This pinion sits on the end of a drive axle in a pipe crawler and turns a wheel through one gear pair. Measured outward from the axle's shoulder, the axle has a hexagon 8.9 mm across flats that ends at 11.8 mm, with an M4 thread in its end for a screw and a 12 mm washer. The mating gear has 56 teeth of module 1 at 20 degrees, is 7.5 mm wide, starts level with the shoulder, and lies 52 mm away between centres. The case leaves a room of 51.2 mm diameter up to 8.5 mm from the shoulder, then 20 mm diameter up to 12.5 mm, then 14 mm diameter up to 15.8 mm for the washer and the screw's head. Peak torque is 10.3 N m in both directions, at about 30 rpm in fluid grease. We need 400 a year.

The 52 mm centres and the 56-tooth gear leave 48 teeth for this one. Its tip diameter is then 50 mm, which leaves 0.6 mm all round in the case.

At the 24 mm pitch radius, 10.3 N m makes 429 N. Over a 7.5 mm face with a form factor of 0.40, that bends the teeth at 429 / (7.5 × 1 × 0.40) = 143 MPa. C45 carries this without case-hardening, so I turn the blank, hob the teeth and broach the bore.

The bore is a 9 mm hexagon, which leaves 0.1 mm across the flats to slide it on by hand. An 18 mm hub carries the hexagon on to 12 mm, into the narrow part of the room. It leaves 3.8 mm of steel outside the hexagon's corners, and it stands 0.2 mm beyond the axle's end, so the washer clamps the pinion and not the axle.

The model, in CadQuery:

```python
"""Drop pinion."""

import math
import cadquery as cq

LEAD_IN = 0.4
DROP_MODULE = 1
PINION_TEETH = 48
PINION_HEX = 9
GEAR_W = 7.5
PINION_L = 12


def polar(radius, angle):
    return radius * math.cos(math.radians(angle)), radius * math.sin(math.radians(angle))


def flank(module, teeth, radius, backlash, pressure_angle=20):
    """Half the angle that an involute tooth takes at that radius."""
    pressure, pitch_r = math.radians(pressure_angle), module * teeth / 2
    here = math.acos(min(1, pitch_r * math.cos(pressure) / radius))
    return math.degrees((math.pi * module / 2 - backlash) / 2 / pitch_r + math.tan(pressure) - pressure - math.tan(here) + here)


BACKLASH = 0.08  # of each gear, in modules


def cut_teeth(blank, module, teeth, width):
    """Cuts spur teeth into a blank; one tooth points along +x."""
    pitch_r = module * teeth / 2
    root, tip, middle = pitch_r - 1.25 * module, pitch_r + 1.05 * module, pitch_r + 0.1 * module

    def on(r, side, k):
        return polar(r, k * 360 / teeth + side * flank(module, teeth, r, BACKLASH * module))

    spaces = cq.Workplane("XY").circle(tip + module).moveTo(*on(root, -1, 0))
    for k in range(teeth):
        spaces = (
            spaces.threePointArc(on(middle, -1, k), on(tip, -1, k))
            .lineTo(*on(tip, 1, k))
            .threePointArc(on(middle, 1, k), on(root, 1, k))
        )
        if k < teeth - 1:
            spaces = spaces.lineTo(*on(root, -1, k + 1))
    return blank.cut(spaces.close().extrude(width))


def tip_r(module, teeth):
    return module * (teeth + 2) / 2


BORE_R = PINION_HEX / 2
BORE_CHAMFER = 0.3
HUB_R = 9
GEAR_R = tip_r(DROP_MODULE, PINION_TEETH)

DROP_PINION = [
    (BORE_R, BORE_CHAMFER),
    (BORE_R + BORE_CHAMFER, 0),
    (GEAR_R, 0),
    (GEAR_R, GEAR_W),
    (HUB_R, GEAR_W),
    (HUB_R, PINION_L - LEAD_IN),
    (HUB_R - LEAD_IN, PINION_L),
    (BORE_R + BORE_CHAMFER, PINION_L),
    (BORE_R, PINION_L - BORE_CHAMFER),
]

hexagon = cq.Workplane("XY").polygon(6, PINION_HEX / math.cos(math.radians(30))).extrude(PINION_L)

gear = cq.Workplane("XZ").polyline(DROP_PINION).close().revolve(360, (0, 0), (0, 1)).cut(hexagon)
gear = cut_teeth(gear, DROP_MODULE, PINION_TEETH, GEAR_W)

result = gear
```
